We need 1,000 front caps a year for a routing spindle. The cap closes the barrel, holds the front bearings in and guides sealing air out at the nose. Positions run forward from the seam with the barrel.

- Barrel: M27 x 0.75 outside thread from 1.5 to 7 mm; its shoulder at 0 is 33 mm across.
- Bearing washer: 21.9 mm outside, 17.4 mm bore, front face at 8 mm. It presses forward with 420 N at tool changes.
- Turning shaft nut: 16.8 mm across, from 6.5 to 16 mm, where its front face should lie flush.
- Air at 1 bar arrives at the seam through two 1.5 mm holes on a 29.2 mm circle and passes the barrel's thread on two flats. It must leave evenly round the shaft nut and keep glass dust out.
- Users screw protective caps with an M22 x 0.75 thread on the nose, and these must seal.
- The spindle is pushed nose first through a 33 mm bracket.

The bracket sets the outside: 32.8 mm passes through 33 mm with 0.1 mm to spare all round.

A 17.4 mm bore leaves a 0.3 mm slit round the shaft nut. The washer sits flat on the cap's floor and would shut off the air, so three 5 mm pockets, 1 mm deep, reach out past its edge. They lead to a 20 mm ring groove, which spreads the air round the slit. At the seam the bore opens to 31 mm, because the barrel's air holes reach out to 30.7 mm.

The M27 thread is engaged for 4.5 mm, six turns, and holds the 420 N. Behind the M22 thread a groove with a 19 mm floor takes an O-ring for the protective cap and gives the threading tool its run-out. It leaves 0.8 mm of wall over the bore.

Four notches, 3 mm wide and 1.2 mm deep, take a hook spanner; their 0.6 mm corners suit an end mill. The cap is turned from stainless 303 bar, which needs no coating.

The model, in build123d:

```python
"""Front cap. Its front face lies on z = 0 and its seam with the barrel on z = 16.

The Z_ stations count rearward from the shaft's nose, 15 mm ahead of the cap's front face.
"""

from build123d import *

Z_COLLAR = 15
Z_CAP = 20.5
Z_SEAM = 31
BARREL_D = 33
CAP_D, FLINGER_D, AIR_SLIT = BARREL_D - 0.2, 16.8, 0.3  # the cap passes freely through the bracket, and over the flinger
EDGE = 0.3
COLLAR_THREAD = (22, 0.75)  # takes a protective nose cap
CAP_THREAD = (27, 0.75)
GLAND_W = 2
COLLAR_SEAL = 19
NOTCHES, NOTCH_W, NOTCH_L, NOTCH_DEPTH, NOTCH_R, NOTCH_ANGLE = 4, 3, 2.3, 1.2, 0.6, -14
MARK_W, MARK_L, MARK_ANGLE = 1.5, 4.3, 36  # witness slot in the cap
WASHER_T = 2
Z_BEARING = 25
Z_WASHER = Z_BEARING - WASHER_T
AIR_D = 1.5
AIR_CIRCLE = 29.2
POCKETS, POCKET_D, POCKET_CIRCLE, POCKET_DEPTH, AIR_RING_D = 3, 5, 20.6, 1, 20  # the ring spreads the air evenly round the slit


def steps(start, *rows, inside=False):
    """Points (diameter, z) of a turned outline from rows (diameter or a cone's two, end station, front chamfer, rear chamfer)."""
    points, z, way = [], 0, 2 if inside else -2
    for d, end, front, rear in [(*row, 0, 0)[:4] for row in rows]:
        (a, b), end = d if isinstance(d, tuple) else (d, d), end - start
        points += [(a + way * front, z), (a, z + front), (b, end - rear), (b + way * rear, end)]
        z = end
    return list(dict.fromkeys((round(d, 3), round(z, 3)) for d, z in points))


def bores(start, *rows):
    return steps(start, *rows, inside=True)


Z_CAP_LIP = Z_WASHER + 1.5
CAP_OUT = steps(Z_COLLAR, (COLLAR_THREAD[0], Z_CAP - GLAND_W, 0.5), (COLLAR_SEAL, Z_CAP), (CAP_D, Z_SEAM, 0.4, 0.2))
CAP_IN = bores(Z_COLLAR, (FLINGER_D + 2 * AIR_SLIT, Z_WASHER - POCKET_DEPTH, EDGE), (AIR_RING_D, Z_WASHER),
               (CAP_THREAD[0] + 0.4, Z_CAP_LIP), (CAP_THREAD[0], Z_SEAM - 2), (AIR_CIRCLE + AIR_D + 0.3, Z_SEAM))
UP, DOWN = (Align.CENTER, Align.CENTER, Align.MIN), (Align.CENTER, Align.CENTER, Align.MAX)


def section(outside, inside=None):
    """Half the section of a round piece."""
    inside = inside or [(0, outside[0][1]), (0, outside[-1][1])]
    with BuildSketch(Plane.XZ) as sketch:
        Polygon(*[(d / 2, z) for d, z in outside + inside[::-1]], align=None)
    return sketch.sketch


with BuildPart() as cap:
    revolve(section(CAP_OUT, CAP_IN), Axis.Z)
    with Locations((0, 0, Z_CAP - Z_COLLAR)), PolarLocations(CAP_D / 2, 1, MARK_ANGLE):
        Cylinder(MARK_W / 2, MARK_L, align=UP, mode=Mode.SUBTRACT)
    with BuildSketch(Plane.XY.offset(Z_CAP - Z_COLLAR)):  # for a hook spanner; round inside corners
        with PolarLocations(CAP_D / 2, NOTCHES, NOTCH_ANGLE):
            RectangleRounded(2 * NOTCH_DEPTH, NOTCH_W, NOTCH_R)
    extrude(amount=NOTCH_L, mode=Mode.SUBTRACT)
    with Locations((0, 0, Z_WASHER - Z_COLLAR)), PolarLocations(POCKET_CIRCLE / 2, POCKETS):  # air passes the washer
        Cylinder(POCKET_D / 2, POCKET_DEPTH, align=DOWN, mode=Mode.SUBTRACT)

result = cap.part
```
